We need a cap for the middle of a sewer crawler's wheel. It keeps grit out of the sockets of the four screws that hold the wheel on. Water may get in.

The datum is the outer face of the wheel's centre. The bore there is 39 mm across, with a 0.5 mm chamfer at its mouth, and is 11 mm deep. The four M4 screw heads, each 7 mm across on a 28 mm circle, end 7 mm below the datum. The rim around it stands 13 mm further out.

The wheel turns at up to 51 rpm in sewage and gets hosed down; no other load reaches the cap. Hire crews remove it at every wheel change with whatever is in the van. Four go on each crawler, so 800 a year.

At 800 a year a plain disc does not repay a mould, so it is turned from acetal rod, which sewage does not corrode.

It is 7 mm thick: it rests on the screw heads and ends flush with the wheel. At 38.8 mm across it has 0.1 mm of play all round. Threads or clips would clog with grit, so an O-ring holds it. The groove, 36.6 mm across and 2.1 mm wide, leaves 1.2 mm to the bore for a 1.5 mm cord, a squeeze of 0.3 mm.

The groove lies at mid-thickness and both rims have the same 0.5 mm chamfer, so the cap goes in either way round. A 3 mm hole through the middle takes a bent wire to pull it out.

The part in CadQuery (millimetres):

```python
"""Hub cap. Rests on the wheel's screw heads; its O-ring holds it in the rim.

z = 0 is the face on the screw heads; the datum, the outer face of the wheel's centre, is at z = 7.
"""

import cadquery as cq

LEAD = 0.5  # chamfer on both rims
FINE_GROOVE_W = 2.1
CAP_D = 39
CAP_T = 7
CAP_GROOVE_D = 36.6
CAP_HOLE = 3


def section(*corners):
    """Half section (r, z) of a turned piece."""
    return cq.Workplane("XZ").polyline(corners).close()


r, root, hole = CAP_D / 2 - 0.1, CAP_GROOVE_D / 2, CAP_HOLE / 2
low, high = (CAP_T - FINE_GROOVE_W) / 2, (CAP_T + FINE_GROOVE_W) / 2
cap = section(
    (hole, 0),
    (r - LEAD, 0),
    (r, LEAD),
    (r, low),
    (root, low),
    (root, high),
    (r, high),
    (r, CAP_T - LEAD),
    (r - LEAD, CAP_T),
    (hole, CAP_T),
).revolve(360, (0, 0, 0), (0, 1, 0))

result = cap
```
